- The spindle of an optical encoder: it carries the code disc and takes its drive from a coupling.
- Datum: the encoder's mounting face, on the axis; plus points to the disc.
- Two bearings 10 x 19 x 5 mm, at 1 to 6 mm and 7 to 12 mm, with a 1 mm shim between their inner rings. The inner rings' faces reach 12.9 mm in diameter. A 25 N spring preloads the outer rings apart.
- Disc hub: 8 H6 bore with a flat 3.31 mm from the axis; it occupies 13.5 to 18 mm. Its height sets a 0.3 mm optical gap.
- Coupling: a slot 4.4 to 4.5 mm wide, open at -2.2 mm, floor at -8.2 mm. It is of PPSU, narrowest at the floor, and pinches a 4.5 mm tongue, so that there is no backlash. It needs 0.8 mm of float each way.
- The disc's index lies over the flat and must keep its angle to the coupling's slot, parallel to it.
- 2,000 rpm, dry, up to 105 °C. 20,000 made yearly.

Everything the disc needs, true running, height and angle, comes from this one piece, so I turn it from bar, journal first and then the hub's pilot. Stainless 303 cuts cleanly and does not rust under the small bearings.

The journal is 10.005 mm, a light press in both inner rings. A 12.5 mm collar stops the second bearing at 12 mm. It stays inside the ring's 12.9 mm face, so it cannot rub on the seal. Its 1.5 mm thickness places the hub at 13.5 mm, and with it the disc. At the other end a groove of 9.6 mm takes a circlip that secures the first bearing.

The pilot for the hub is 8.015 mm with a flat 3.3 mm from the axis. The tongue at the front end is 4.5 mm wide, its sides milled parallel to that flat, so index and drive keep their angle. It runs from -7.4 to -1.4 mm: 0.8 mm short of the slot's floor, with its shoulder 0.8 mm clear of the coupling. Lead-ins of 0.6 mm ease assembly.

CAD program (CadQuery, mm):

```python
"""Encoder shaft."""

import cadquery as cq

FRONT_L = 46
CORE_L = 148
REAR_L = 68
CORE_Z = FRONT_L
REAR_Z = CORE_Z + CORE_L
BACK_Z = REAR_Z + REAR_L
SMALL_TIGHT = 0.005
CLIP_PLAY = 0.1
TAIL_END, TONGUE_W, TONGUE_L, TONGUE_LEAD = 260, 4.5, 6, 0.6
SMALL_CLIP = dict(t=1, lug=3.3, b=1.8, hole=1.5, wide=3, groove=9.6, gap=2.4)
SMALL_WAVE = dict(outer=18.6, inner=15.3, t=0.25, high=1)  # 25 N
HOLDER_T = 5
BARRIER_T = 4
BARRIER_Z = BACK_Z + HOLDER_T
ENCODER_Z = BARRIER_Z + BARRIER_T
COUPLING_L = 2 * TONGUE_L + 2
COUPLING_PLAY = 0.8  # float at each end of the coupling, for tolerances of length
COUPLING_Z = TAIL_END - TONGUE_L + COUPLING_PLAY
SMALL_BEARING = (10, 19, 5)
SMALL_BEARING_Z = 1
SPINDLE_SHIM = (10.05, 13, SMALL_WAVE["high"])  # between the inner rings: it stops the press and sets the disc's gap
SECOND_BEARING_Z = SMALL_BEARING_Z + SMALL_BEARING[2] + SPINDLE_SHIM[2]
BASE_HUB_Z = SECOND_BEARING_Z + SMALL_BEARING[2]
SPINDLE_TIP = COUPLING_Z + COUPLING_L + COUPLING_PLAY - TONGUE_L - ENCODER_Z
CODE_Z = 16
CODE_HUB_Z = CODE_Z - 2.5
CODE_HUB_TOP = CODE_Z + 2
CODE_HUB_BORE = 8
CODE_FLAT = 3.3  # from the axis; the index lies over this flat, and so is timed to the tongue
SPINDLE_COLLAR_D, SPINDLE_PILOT_D = 12.5, CODE_HUB_BORE + 0.015  # p5 in H6, with retaining compound


def cut_tongue(diameter):
    """What the mill takes from both sides of a tongue that stands on z = 0, with a lead-in at its tip."""
    flank = TONGUE_W / 2
    return (
        cq.Workplane("YZ")
        .polyline([(flank, 0), (diameter, 0), (diameter, TONGUE_L), (flank - TONGUE_LEAD, TONGUE_L), (flank, TONGUE_L - TONGUE_LEAD)])
        .close()
        .extrude(diameter, both=True)
        .mirror("XZ", union=True)
    )


journal, collar, pilot = (SMALL_BEARING[0] + SMALL_TIGHT) / 2, SPINDLE_COLLAR_D / 2, SPINDLE_PILOT_D / 2
groove, clip_z = SMALL_CLIP["groove"] / 2, SMALL_BEARING_Z - SMALL_CLIP["t"] - CLIP_PLAY
shaft = (
    cq.Workplane("XZ")
    .polyline([(0, SPINDLE_TIP), (journal - 0.4, SPINDLE_TIP), (journal, SPINDLE_TIP + 0.4), (journal, clip_z), (groove, clip_z), (groove, SMALL_BEARING_Z),
               (journal, SMALL_BEARING_Z), (journal, BASE_HUB_Z), (collar, BASE_HUB_Z), (collar, CODE_HUB_Z), (pilot, CODE_HUB_Z),
               (pilot, CODE_HUB_TOP - 0.4), (pilot - 0.4, CODE_HUB_TOP), (0, CODE_HUB_TOP)])
    .close()
    .revolve(360, (0, 0, 0), (0, 1, 0))
)
tongue_waste = (
    cut_tongue(SMALL_BEARING[0])
    .rotate((0, 0, 0), (0, 0, 1), 90)
    .rotate((0, 0, 0), (1, 0, 0), 180)
    .translate((0, 0, SPINDLE_TIP + TONGUE_L))
)
flat_waste = (
    cq.Workplane("XY", origin=(CODE_FLAT, 0, CODE_HUB_Z))
    .box(pilot, 2 * pilot, CODE_HUB_TOP - CODE_HUB_Z, centered=(False, True, False))
)

result = shaft.cut(tongue_waste).cut(flat_waste)
```
